- Insulates one end of a wound stator tooth, guides its end turns and holds its two terminals.
- Datum: motor axis and the stack's end face; x outwards along the tooth, z away from the stack.
- Tooth: 2.4 mm wide from radius 8.2 to 11. Behind it, at radius 12.2, the stack has a 1.4 x 0.7 mm hole, long side across.
- Slot film, 0.125 mm thick, lines the tooth and stands 0.3 mm past the stack.
- Coil: 48 turns of 0.28 mm wire, up to nine a layer, end turns up to 1.6 mm high.
- Terminals: 0.5 mm pins with a knurled foot, at x 11.6, y ±1.1. Each coil end is wrapped three times round its pin and soldered.
- A flat circuit board rests on top at z 2.3.
- Room: between radius 7.5 and 12.75; the next tooth is 40 degrees away.
- Nine a motor, 180,000 a year.

With 180,000 a year and this much detail, it is injection moulded, in flame-retardant nylon.

Nine wires of 0.28 mm take 2.52 mm, so the channel between the two cheeks is 2.55 mm wide. The turns cross a saddle 0.6 mm high with 0.3 mm rounded edges, which keeps the enamel off the steel. The cheeks rise to 2.3 mm, 0.1 mm above the end turns, and carry the board. A shallow rebate takes the ends of the slot film.

A peg of 1.34 x 0.64 mm fits the stack's hole and fixes the position. Though it is oblong, its 0.06 mm of play would let the bobbin turn about 5 degrees either way; the film's ends, close in their rebate, hold it square. The thick outer cheek holds the pins 0.95 mm deep. Each stands in a slot whose floor is at 1.35 mm; three wraps add 0.84 mm, so they end below the board. The slots are open at the side for a fine soldering iron, since nylon wouldn't stand a solder bath.

The cheeks, foot and wire slots have 0.5 degrees of draft, opening upwards; straight walls, up to 2.3 mm high, would scrape along the mould as it opens. That widens the coil's channel by only 0.04 mm at the top. The peg, the rebate and the pin holes, all under 1 mm deep, stay straight.

CAD program (FreeCAD, mm):

```python
"""Rear bobbin."""

import math

import FreeCAD as App
import Part
from FreeCAD import Vector

SIDE = 28
HALF = SIDE / 2
HOLE_BREAK = 0.15
TEETH = 9
TOOTH_W = 2.4
SHOE_X = 8.2  # back of the tooth's shoe
YOKE_X = 11  # inner face of the yoke
PEG_X, PEG_L, PEG_W, PEG_H, PEG_PLAY = 12.2, 1.4, 0.7, 0.8, 0.06  # seats a bobbin, which the film's ends hold square; its hole lies behind the tooth's flux
LINER_T = 0.125  # film on shoe, tooth and yoke
LINER_LAP = 0.3  # into a rebate of each bobbin
LINER_GAP = 0.2  # between the bobbins of two teeth
SADDLE_H, SADDLE_R = 0.6, 0.3  # of a bobbin, under the end turns
CHEEK_H = 2.3
CHEEK_W = 6.8  # of the outer cheek, wider than the coil
BOBBIN_BORE_R, BOBBIN_FOOT_R = 7.7, 12.55
COIL_X = (SHOE_X + LINER_T, YOKE_X - LINER_T)
PIN_D = 0.5
PIN_AT = [(11.6, -1.1), (11.6, 1.1)]
PIN_FLOOR, PIN_SEAT = 0.4, 1.35  # above the core: a pin's foot, and the floor of its wire slot
WRAP_SLOT = 1.4
BOBBIN_DRAFT = 0.5  # of cheeks, foot and wire slots, which the mould's upper half leaves upwards


def polar(radius, angle):
    return radius * math.cos(math.radians(angle)), radius * math.sin(math.radians(angle))


def slots(height):
    """The room for the winding on both sides of a tooth."""
    return [
        Part.makeBox(YOKE_X - SHOE_X, HALF, height, Vector(SHOE_X, y, 0))
        for y in (-TOOTH_W / 2 - HALF, TOOTH_W / 2)
    ]


def sector(inner, outer, height):
    """A tooth's share of a ring, a little clear of its neighbours, with draft on all sides."""
    joint = 180 / TEETH
    inset = height * math.tan(math.radians(BOBBIN_DRAFT))
    apex = Vector(LINER_GAP / 2 / math.sin(math.radians(joint)), 0, 0)
    right = apex + Vector(*polar(SIDE, -joint), 0)
    left = apex + Vector(*polar(SIDE, joint), 0)
    # Leaning the wedge outwards gives both of its sides their draft
    lean = Vector(inset / math.sin(math.radians(joint)), 0, height)
    share = Part.Face(Part.makePolygon([apex, right, left, apex])).extrude(lean)
    ring = Part.makeCone(outer, outer - inset, height).cut(Part.makeCone(inner, inner + inset, height))
    # The seams of the cones go to the far side
    ring = ring.rotated(Vector(0, 0, 0), Vector(0, 0, 1), 180)
    return ring.common(share)


def drafted_bar(width, height, draft):
    """A bar along x, whose sides lean inwards by the draft."""
    foot = width / 2
    top = foot - height * math.tan(math.radians(draft))
    profile = Part.makePolygon([
        Vector(0, -foot, 0),
        Vector(0, foot, 0),
        Vector(0, top, height),
        Vector(0, -top, height),
        Vector(0, -foot, 0),
    ])
    return Part.Face(profile).extrude(Vector(SIDE, 0, 0))


def peg():
    """A slot-shaped peg under the foot, with its lower rim broken."""
    r = (PEG_W - PEG_PLAY) / 2
    y = (PEG_L - PEG_PLAY) / 2 - r
    a, b = Vector(PEG_X + r, -y, 0), Vector(PEG_X + r, y, 0)
    c, d = Vector(PEG_X - r, y, 0), Vector(PEG_X - r, -y, 0)
    outline = Part.Wire([
        Part.LineSegment(a, b).toShape(),
        Part.Arc(b, Vector(PEG_X, y + r, 0), c).toShape(),
        Part.LineSegment(c, d).toShape(),
        Part.Arc(d, Vector(PEG_X, -y - r, 0), a).toShape(),
    ])
    body = Part.Face(outline).extrude(Vector(0, 0, -PEG_H))
    rim = [e for e in body.Edges if abs(e.CenterOfMass.z + PEG_H) < 1e-4]
    return body.makeChamfer(HOLE_BREAK, rim)


def bobbin():
    """Stands on one end of a stack: a foot, a saddle for the end turns, a cheek on each side of them, and a rebate for the liners."""
    cheeks = drafted_bar(CHEEK_W, CHEEK_H, BOBBIN_DRAFT)
    foot = Part.makeBox(SIDE, SIDE, SADDLE_H, Vector(0, -HALF, 0))
    part = sector(BOBBIN_BORE_R, BOBBIN_FOOT_R, CHEEK_H).common(cheeks.fuse(foot))

    # The coil's channel, which leaves the saddle standing
    channel = drafted_bar(COIL_X[1] - COIL_X[0], SIDE, -BOBBIN_DRAFT)
    channel = channel.rotated(Vector(0, 0, 0), Vector(0, 0, 1), 90)
    channel.translate(Vector(sum(COIL_X) / 2, -HALF, 0))
    saddle_w = TOOTH_W + 2 * LINER_T
    saddle = Part.makeBox(SIDE, saddle_w, 2 * SADDLE_H, Vector(0, -saddle_w / 2, -SADDLE_H))
    saddle = saddle.makeFillet(SADDLE_R, [e for e in saddle.Edges if e.BoundBox.XLength > SIDE / 2])
    part = part.cut(channel.cut(saddle))

    for slot in slots(LINER_LAP):
        part = part.cut(slot)
    return part.fuse(peg()).removeSplitter()


def make_rear_bobbin():
    """Also holds the coil's two terminal pins, each in a wire slot, and carries the circuit board."""
    part = bobbin()
    for x, y in PIN_AT:
        wire_slot = drafted_bar(WRAP_SLOT, CHEEK_H, -BOBBIN_DRAFT)
        wire_slot.translate(Vector(x - WRAP_SLOT, y, PIN_SEAT))
        part = part.cut(wire_slot)
        part = part.cut(Part.makeCylinder(PIN_D / 2, PIN_SEAT - PIN_FLOOR, Vector(x, y, PIN_FLOOR)))
    return part.removeSplitter()


result = make_rear_bobbin()
Part.show(result)
```
